A push latch keeps the bottle door of a bench analyser shut. This part carries the latch beside the free edge of a 2 mm steel flange that stands behind the door.

- Latch: a drill-in type for a 10 mm hole, with a barrel 40 mm long and small ribs that grip the hole. Its axis is square to the flange and lies 6 mm outside the flange's free edge.
- The latch's collar must seat 18 mm in front of the flange's front face; the barrel's tail runs back past the edge.
- Flange: two M4 clearance holes, 7 and 18 mm in from the free edge, level with the latch. Screws come from behind.
- Loads along the latch's axis: 10 N when the door is pressed shut, 50 N if someone shoves it, and 8 N outward from the latch's magnet.
- Indoor air, 15 to 30 °C.
- Quantity: 400 a year.

The latch has to sit beside the flange, not on it, because its barrel is longer than the space in front. So the block overhangs: 24 mm of its 40 mm length rests on the steel, and the latch hole goes through the free end. The barrel then passes the flange's edge with about 1 mm to spare.

A shove of 50 N acts 6 mm outside that edge and gives 300 N mm. If the nearer screw alone resisted it, the pull would be 300 / 7 = 43 N, which a thread in plastic bears. ABS also lets the latch's ribs bite as it is pressed in.

The block is 18 mm deep, which puts the collar where the door needs it, and 16 mm high, which leaves 3 mm above and below the 10 mm hole. Both M4 threads are 11 mm deep and blind. It is sawn from bar, drilled and tapped; all its faces are flat.

CAD program (OpenSCAD, mm):

```openscad
// Latch block, drawn where it sits in the analyser: z is up and the door lies toward -y.
// The flange's free edge is at x = 6, its front face at y = -178; the latch's axis is at x = 0, z = 200.

$fn = 96;

FACE = 205;
WALL = 3;
PANEL_IN = 2;
PANEL_Y = FACE - PANEL_IN;
SHEET = 2;
MIDDLE_Y = -178;
LATCH_Z = 200;
LATCH_GAP = 4;
LATCH_D = 10;
LATCH_Y = WALL - PANEL_Y + LATCH_GAP;
LATCH_SCREWS = [13, 24];  // x
PITCH = 0.7;  // M4
eps = 0.01;

// Holes go down from the origin.
module drill(d, depth) {
    translate([0, 0, -depth])
        cylinder(d = d, h = depth + eps);
}

// A blind thread, with room for the tap below it.
module tap(d, depth) {
    drill(d, depth);
    drill(d - PITCH, depth + 3 * PITCH);
}

module block(x0, x1, y0, y1, z0, z1) {
    translate([x0, y0, z0])
        cube([x1 - x0, y1 - y0, z1 - z0]);
}

module seat() {
    difference() {
        block(-10, 30, LATCH_Y, MIDDLE_Y, LATCH_Z - 8, LATCH_Z + 8);

        translate([0, LATCH_Y, LATCH_Z])
            rotate([90, 0, 0])
                drill(LATCH_D, 20);

        for (x = LATCH_SCREWS)
            translate([x, MIDDLE_Y + SHEET, LATCH_Z])
                rotate([-90, 0, 0])
                    tap(4, SHEET + 11);
    }
}

seat();
```
